- Closes the rear of a robot joint, cools its drive board and steadies a slow central tube. Indoors; 500 a year.
- z = 0 on the middle housing's end face; x, y from the axis.
- Housing: Ø123.9 spigot, 2 mm long; M2.5 threads on Ø116 at 45° and every 90°; dowel Ø3 at 50°, 4 mm out. The tube, not the spigot, sets the centre.
- Tube: bearing 25 × 37 × 7 at z 19 to 26; Ø22 passage stays clear.
- Board top z 16.6: Ø106, four lobes to radius 59.5, each reaching 35.3° to either side of 0°, 90°, 180°, 270°.
- Six hot transistors along x 37.8, y ±25.5, tops z 17.6; soft pad squeezes to 1.4.
- Reaching out: two plugs 10.2 × 5.2 at (9.2, 33.6 ± 2.9); a 9.5 square heat sink at (−6.6, −37.6); sockets at radii 30 to 41, 145° to 215°.
- Light pipes Ø2.45 at (10, −42.7) and (7.9, −50.3).
- Cable clamp: four M2 on Ø43.
- Nothing beyond z 28.

The cover has to be a bearing seat, a heat path and a connector panel. Aluminium 6061-T6, turned from both ends, milled and anodised black, does all three in one piece.

The end plate is 5 mm thick, with its inside at z 19, so the pad is squeezed to 1.4 mm over the transistors. Above them a pocket 3 mm deep leaves 2 mm of metal. Twelve fins stand in it, flush with the face, where knocks cannot catch them.

The bearing ends 2 mm beyond the face, so a conical boss 4 mm high surrounds it and closes over it with a 1.5 mm lip. The boss also takes the M2 threads.

Inside, four bays 12 mm wide clear the board's lobes by 1 mm and leave a 4 mm wall. The skirt's 124 mm bore has 0.1 mm of play on the spigot, which lets the bearing find the tube before the screws are tightened. One curved window serves all the sockets.

CAD program (CadQuery, mm):

```python
"""Rear cover."""

import math
import cadquery as cq

PITCH = {2: 0.4, 2.5: 0.45, 3: 0.5, 4: 0.7, 5: 0.8, 6: 1.0}  # metric coarse
TAP_DRILL = {2: 1.6, 2.5: 2.05, 3: 2.5, 4: 3.3, 5: 4.2, 6: 5.0}
CLEARANCE = {2.5: 2.9, 3: 3.4, 4: 4.5, 5: 5.5, 6: 6.6}
RUN_OUT = 2  # pitches of plain drilled hole under a thread
SEAM, EDGE, LEAD = 0.2, 0.3, 0.5  # chamfers: at a seam, on a free edge, as a lead-in
GLUE_PLAY = 0.05
DOWEL_D, DOWEL_L, DOWEL_IN = 3, 10, 6  # ISO 8734; pressed in this far
DOWEL_LOOSE = DOWEL_D + 0.2
BODY_D = 129
RIM_EDGE = 0.6
SPIGOT_D, SKIRT_L = 124, 1.9  # the skirt's bore, the skirt's length
TUBE_BEARING = (25, 37, 7, 3, 18)
COVER_L, COVER_T = 24, 5
COVER_ROOM_D, COVER_BAY = 108, (54.5, 12, 30)
BOSS_D, BOSS_H, BOSS_BORE, BOSS_PCD, BOSS_M, BOSS_N, BOSS_THREAD = 54.5, 4, 22.4, 43, 2, 4, 4
BOSS_RELIEF_D, BOSS_RELIEF = 33, 0.5  # clears the bearing's inner ring
COVER_PCD = 116
COVER_M = 2.5
COVER_N = 4
COVER_START = 45
COVER_CBORE_D = 5
COVER_CBORE = 2.8
COVER_DOWEL_ANGLE = 50
WINDOW_IN, WINDOW_OUT, WINDOW_ANGLE, WINDOW_SPAN, WINDOW_CORNER = 28, 45, 180, 72, 3
FIN_X, FIN_POCKET, FIN_DEPTH, FIN_N, FIN_PITCH, FIN_SIZE = 37.8, (11.5, 61.5), 3, 12, 5, (7, 2.3)
CUTTER_CORNER = 1  # the pocket's and openings' sharp corners are rounded
SINK_AT, SINK_OPENING = (-6.6, -37.6), 11.5
LAMPS_AT = ((10, -42.7), (7.9, -50.3))
LAMP_D = 2.5
POWER_AT, POWER_PITCH, POWER_PLAY = (9.2, 33.6), 5.8, 0.4
XT30_SIZE = (10.2, 5.2, 10.7)
TUBE_END = COVER_L - COVER_T + TUBE_BEARING[2]
DOWEL_SOCKET = DOWEL_L - DOWEL_IN + 1
COVER_SECTION = [
    (SPIGOT_D, -SKIRT_L, EDGE), (BODY_D, -SKIRT_L, SEAM), (BODY_D, COVER_L, RIM_EDGE),
    (BOSS_D, COVER_L), (BOSS_D - 2 * BOSS_H, COVER_L + BOSS_H), (BOSS_BORE, COVER_L + BOSS_H, LEAD),
    (BOSS_BORE, TUBE_END + BOSS_RELIEF), (BOSS_RELIEF_D, TUBE_END + BOSS_RELIEF), (BOSS_RELIEF_D, TUBE_END),
    (TUBE_BEARING[1] + GLUE_PLAY, TUBE_END), (TUBE_BEARING[1] + GLUE_PLAY, COVER_L - COVER_T, LEAD),
    (COVER_ROOM_D, COVER_L - COVER_T), (COVER_ROOM_D, 0, EDGE), (SPIGOT_D, 0)]


def polar(radius, angle):
    return radius * math.cos(math.radians(angle)), radius * math.sin(math.radians(angle))


def circle_of(pcd, count, start=0):
    return [polar(pcd / 2, start + k * 360 / count) for k in range(count)]


def level(z):
    return cq.Workplane("XY", origin=(0, 0, z))


def section(corners):
    """The half section's points, with two points for each chamfered corner."""
    places = [cq.Vector(d / 2, z) for d, z, *_ in corners]
    points = []
    for i, (_, _, *size) in enumerate(corners):
        here = places[i]
        if size:
            for neighbour in (places[i - 1], places[(i + 1) % len(places)]):
                points.append(here + (neighbour - here).normalized() * size[0])
        else:
            points.append(here)
    return [(p.x, p.y) for p in points]


def bay(radius, width, half_angle):
    inner, outer = radius - width / 2, radius + width / 2
    x, y = polar(radius, half_angle)
    dy, dx = polar(width / 2, half_angle)
    tip = (x - dx, y + dy)
    return (
        cq.Workplane("XY")
        .moveTo(*polar(outer, -half_angle))
        .threePointArc((outer, 0), polar(outer, half_angle))
        .threePointArc(tip, polar(inner, half_angle))
        .threePointArc((inner, 0), polar(inner, -half_angle))
        .threePointArc((tip[0], -tip[1]), polar(outer, -half_angle))
        .close()
        .extrude(COVER_L - COVER_T)
    )


def window():
    start, end = WINDOW_ANGLE - WINDOW_SPAN / 2, WINDOW_ANGLE + WINDOW_SPAN / 2
    return (
        cq.Workplane("XY")
        .moveTo(*polar(WINDOW_IN, start))
        .lineTo(*polar(WINDOW_OUT, start))
        .threePointArc(polar(WINDOW_OUT, WINDOW_ANGLE), polar(WINDOW_OUT, end))
        .lineTo(*polar(WINDOW_IN, end))
        .threePointArc(polar(WINDOW_IN, WINDOW_ANGLE), polar(WINDOW_IN, start))
        .close()
        .extrude(COVER_L)
        .edges("|Z")
        .fillet(WINDOW_CORNER)
    )


def rounded_block(at, length, width, z, height):
    return level(z).center(*at).rect(length, width).extrude(height).edges("|Z").fillet(CUTTER_CORNER)


def fin_pocket():
    floor = COVER_L - FIN_DEPTH
    fins = level(floor).center(FIN_X, 0).rarray(FIN_PITCH, FIN_PITCH, 1, FIN_N).rect(*FIN_SIZE).extrude(FIN_DEPTH)
    return rounded_block((FIN_X, 0), *FIN_POCKET, floor, FIN_DEPTH).cut(fins)


COVER_SCREWS_AT = circle_of(COVER_PCD, COVER_N, COVER_START)
BOSS_HOLES_AT = circle_of(BOSS_PCD, BOSS_N)
COVER_DOWEL_AT = polar(COVER_PCD / 2, COVER_DOWEL_ANGLE)
POWER_OPENING = (XT30_SIZE[0] + 2 * POWER_PLAY, XT30_SIZE[1] + POWER_PITCH + 2 * POWER_PLAY)

cover = cq.Workplane("XZ").polyline(section(COVER_SECTION)).close().revolve(360, (0, 0, 0), (0, 1, 0))
for k in range(COVER_N):
    cover = cover.cut(bay(*COVER_BAY).rotate((0, 0, 0), (0, 0, 1), k * 360 / COVER_N))
cover = (
    cover
    .cut(window())
    .cut(rounded_block(POWER_AT, *POWER_OPENING, 0, COVER_L))
    .cut(rounded_block(SINK_AT, SINK_OPENING, SINK_OPENING, 0, COVER_L))
    .cut(fin_pocket())
)
cover = (
    cover
    .copyWorkplane(level(COVER_L))
    .pushPoints(COVER_SCREWS_AT)
    .cboreHole(CLEARANCE[COVER_M], COVER_CBORE_D, COVER_CBORE, COVER_L)
    .copyWorkplane(level(COVER_L))
    .pushPoints(LAMPS_AT)
    .hole(LAMP_D, COVER_T)
    .copyWorkplane(level(COVER_L + BOSS_H))
    .pushPoints(BOSS_HOLES_AT)
    .cboreHole(TAP_DRILL[BOSS_M], BOSS_M, BOSS_THREAD, BOSS_THREAD + RUN_OUT * PITCH[BOSS_M])
)
cover = cover.cut(level(0).center(*COVER_DOWEL_AT).circle(DOWEL_LOOSE / 2).extrude(DOWEL_SOCKET))

result = cover
```
